We need the plate at the end of a robot arm to which hirers bolt their tools, over and over. The tool side follows ISO 9409-1-50-4-M6: four M6 on Ø50, a centring recess Ø31.5 H7 and a Ø6 dowel on the bolt circle. Tool spigots are 5 long, and the M6 screws of our own gripper reach 9 deep.

On the arm side is the last joint's output face, z = 0. It has a centring ring Ø16 that stands 2 proud, eight M3 threads on Ø24 (first at 22.5°), and a Ø3 dowel at 0° on the same circle. The tool's dowel lies at 0° too. A cable comes up through the ring. Behind the face, six screws M3 of the joint's fixed housing lie on Ø50, and their heads end at z = -2.

The flange turns inside a fixed cuff with an opening of Ø66 that ends at z = 12. Tools may be wider than that opening. The wrist's peak torque of 19 N m is the load. Two arms make 200 flanges a year.

Almost every surface is round and must share one axis, so the flange is turned from bar; the holes are drilled, tapped and reamed on the mill. Tools are changed often, and 7075 keeps its M6 threads longer than softer aluminium.

It is Ø63, which turns in the cuff with 1.5 all round. At 13 thick its face stands 1 proud of the cuff, so a wide tool clears it.

The M6 holes pass over the joint's fixed screw heads. With threads right through, a tool screw that reaches more than 13 + 2 = 15 deep would strike them and jam the wrist. So the threads end 10 deep from the tool's face, 1 beyond our gripper's screws, in through core holes of Ø5 that no M6 screw can pass. That still leaves over one and a half diameters of thread. A tool's screws may reach 10 at most: a longer one stops before it clamps the tool.

The Ø31.5 recess goes down to a 4 mm floor. There the eight M3 heads end at z = 7, which leaves 6 for a 5 mm spigot. At 19 N m the worst M3 sees 19,000 / (4 × 12) = 396 N.

A Ø16 bore centres on the joint and passes the cable. Dowel holes of Ø3.02 and Ø6.02 keep the tool's angle.

The part in CadQuery (millimetres):

```python
"""Tool flange."""

import cadquery as cq

PITCH = {2: 0.4, 2.5: 0.45, 3: 0.5, 4: 0.7, 5: 0.8, 6: 1, 8: 1.25}
CLEAR = {2: 2.4, 2.5: 2.9, 3: 3.4, 4: 4.5, 5: 5.5, 6: 6.6, 8: 9}
LEAD = 0.4
REAMED = 0.02
DOWEL = 3

TUBE = 10  # central tube, outside
PILOT = TUBE + 6
OUT_CIRCLE, OUT_M = 24, 3
OUT_SCREWS, OUT_ANGLE = 8, 22.5
TOOL_FLANGE, TOOL_D, TOOL_CIRCLE, TOOL_RECESS, TOOL_DOWEL, TOOL_M = 13, 63, 50, 31.5, 6, 6  # ISO 9409-1-50-4-M6
TOOL_FLOOR, TOOL_THREAD = 4, 10  # the threads' depth from the tool's face


def make_tool_flange():
    """ISO 9409-1-50-4-M6."""
    flange = (
        cq.Workplane("XY")
        .circle(TOOL_D / 2)
        .circle(PILOT / 2)
        .extrude(TOOL_FLANGE)
        .faces(">Z")
        .workplane()
        .circle(TOOL_RECESS / 2)
        .cutBlind(TOOL_FLOOR - TOOL_FLANGE)
        .faces("<Z or >Z")
        .edges()
        .chamfer(LEAD)
    )
    return (
        flange
        .faces(">Z")
        .workplane(origin=(0, 0, TOOL_FLANGE))
        .polarArray(OUT_CIRCLE / 2, OUT_ANGLE, 360, OUT_SCREWS)
        .hole(CLEAR[OUT_M])
        .faces(">Z")
        .workplane(origin=(0, 0, TOOL_FLANGE))
        .pushPoints([(OUT_CIRCLE / 2, 0)])  # the dowel, midway between two screws
        .hole(DOWEL + REAMED)
        .faces(">Z")
        .workplane(origin=(0, 0, TOOL_FLANGE))
        .polarArray(TOOL_CIRCLE / 2, 45, 360, 4)
        .cboreHole(TOOL_M - PITCH[TOOL_M], TOOL_M, TOOL_THREAD)  # the core hole goes through, and stops a long screw short of the joint's screw heads
        .faces(">Z")
        .workplane(origin=(0, 0, TOOL_FLANGE))
        .pushPoints([(TOOL_CIRCLE / 2, 0)])
        .hole(TOOL_DOWEL + REAMED)
    )


result = make_tool_flange()
```
